This piece links the knee hinge of a right leg brace to its calf shell, on the outside of the leg. All sizes are from the knee axis. At the knee it turns in a fork slot 7.2 mm wide, between two 1 mm washers of 21 mm diameter, on a bush of 10 mm outside diameter and 5 mm length. The slot's floor is 21 mm above the axis. A fixed 5 mm pin, 13.5 mm above the axis, must stop it at 0 and at 95 degrees of flexion, with up to 30 N m. The shell's flat seat, 2.5 mm inside the slot's middle plane, has M5 threads 75 and 127 mm down. From 153 mm down the seat line slopes 10 degrees inward, with a third thread 64 mm along the slope. Quantity: 20 a year, wiped with disinfectant.

The slot less its washers leaves 5.2 mm, so I take 5 mm stainless sheet: 0.2 mm of play and no coating to wear in the hinge. A laser cuts the outline, notch and holes; the brake adds one 10 degree bend 153 mm down, so the bar lies on all three seats.

The bar is 20 mm wide and ends in a 34 mm round head, which clears the slot's floor by 4 mm. The stop is a notch in the head's rim. Its floor is at 10.5 mm radius, the washers' own radius, so they always bear on solid metal. At 30 N m the pin presses with 30 / 0.0135 = 2,220 N. The notch's ends are flat, so the round pin touches them on a line. Elastically that would give 0.418 √(2,220 × 200,000 / (5 × 2.5)) = 2,500 MPa, far over the sheet's yield of some 210 MPa, so the end dents. At about three times the yield, 630 MPa, the load needs a strip 2,220 / (5 × 630) = 0.7 mm wide. That is a dent of 0.7² / (8 × 2.5) = 0.025 mm, which shifts the stop by 0.1 degree, and I accept it. At the upper screw hole the same moment gives about 92 MPa.

The 10 mm seat is reamed after cutting and chamfered for the bush. The screw holes are 5.5 mm.

The part in OpenSCAD (millimetres):

```openscad
// Right shank bar.

$fn = 96;

eps = 0.01;
CLEAR_5 = 5.5;  // clearance hole, ISO 273 medium
LEAD_IN = 0.5;

SHANK = 365;
KNEE_RANGE = [0, 95];
BAR_W = 20;
BAR_T = 5;
BAR_BEND = 8;
BAR_HEAD = 17;
BAR_CORNER = 6;
BUSH_D = 10;
STOP_R = 13.5;
STOP_D = 5;
SHANK_KINK = 212;  // kink above the ankle
SHANK_ANGLE = 10;
SHANK_END = 76;  // length below the kink
SHANK_SCREWS = [238, 290];
SHANK_LOW_SCREW = 64;

kink_z = SHANK_KINK - SHANK;

function arc(c, r, from, to, n = 8) =
    [for (k = [0:n]) let (a = from + (to - from) * k / n) c + r * [cos(a), sin(a)]];

// Places children in the frame of the bar's lower leg, z up along it from the kink.
module at_kink(x = 0) {
    translate([x, 0, kink_z]) rotate([0, SHANK_ANGLE, 0]) children();
}

// A hole that reaches as far to both sides of its middle.
module cross_hole(d, length) {
    rotate([0, 90, 0]) cylinder(d = d, h = length, center = true);
}

// The section of the folded bar, below the hinge axis.
module band() {
    r = BAR_BEND + BAR_T / 2;
    c = [-r, kink_z + r * tan(SHANK_ANGLE / 2)];
    end = [-SHANK_END * sin(SHANK_ANGLE), kink_z - SHANK_END * cos(SHANK_ANGLE)];
    side = BAR_T / 2 * [cos(SHANK_ANGLE), -sin(SHANK_ANGLE)];
    polygon(concat(
        [[BAR_T / 2, 0]],
        arc(c, BAR_BEND + BAR_T, 0, -SHANK_ANGLE),
        [end + side, end - side],
        arc(c, BAR_BEND, -SHANK_ANGLE, 0),
        [[-BAR_T / 2, 0]]
    ));
}

// What the rounding takes off the two corners of the bar's lower end.
module end_corners() {
    for (m = [0, 1]) mirror([m, 0])
        difference() {
            translate([BAR_W / 2 - BAR_CORNER, -1])
                square([BAR_CORNER + 1, BAR_CORNER + 1]);
            translate([BAR_W / 2 - BAR_CORNER, BAR_CORNER])
                circle(BAR_CORNER);
        }
}

// The notch in a hinge's rim in which a stop pin runs from one angle to the other.
module stop_notch(first, last, pin_r, pin_d) {
    difference() {
        union() {
            polygon(concat([[0, 0]], [
                for (k = [0:3]) let (a = first + (last - first) * k / 3)
                    3 * pin_r * [cos(a), sin(a)]
            ]));
            for (angle = [first, last])
                rotate(angle) translate([0, -pin_d / 2]) square([3 * pin_r, pin_d]);
        }
        circle(pin_r - pin_d / 2 - 0.5);
    }
}

// A bent flat bar with a hinge head; travel is that of the fork's stop pin, from straight up toward the back.
module brace_bar(travel) {
    difference() {
        union() {
            rotate([90, 0, 0]) linear_extrude(BAR_W, center = true) band();
            rotate([0, 90, 0]) cylinder(r = BAR_HEAD, h = BAR_T, center = true);
        }
        at_kink() translate([0, 0, -SHANK_END]) rotate([90, 0, 90])
            linear_extrude(2 * BAR_T, center = true) end_corners();
        rotate([90, 0, 90]) linear_extrude(2 * BAR_T, center = true)
            stop_notch(90 + travel[0], 90 + travel[1], STOP_R, STOP_D);
        cross_hole(BUSH_D, BAR_T + 2 * eps);
        // The chamfer at the mouth of the seat.
        translate([BAR_T / 2 - LEAD_IN, 0, 0]) rotate([0, 90, 0])
            cylinder(r1 = BUSH_D / 2, r2 = BUSH_D / 2 + LEAD_IN + eps, h = LEAD_IN + eps);
    }
}

module right_shank_bar() {
    difference() {
        brace_bar(KNEE_RANGE);
        for (z = SHANK_SCREWS)
            translate([-BAR_T / 2, 0, z - SHANK]) cross_hole(CLEAR_5, 3 * BAR_T);
        at_kink(-BAR_T / 2) translate([0, 0, -SHANK_LOW_SCREW])
            cross_hole(CLEAR_5, 3 * BAR_T);
    }
}

right_shank_bar();
```
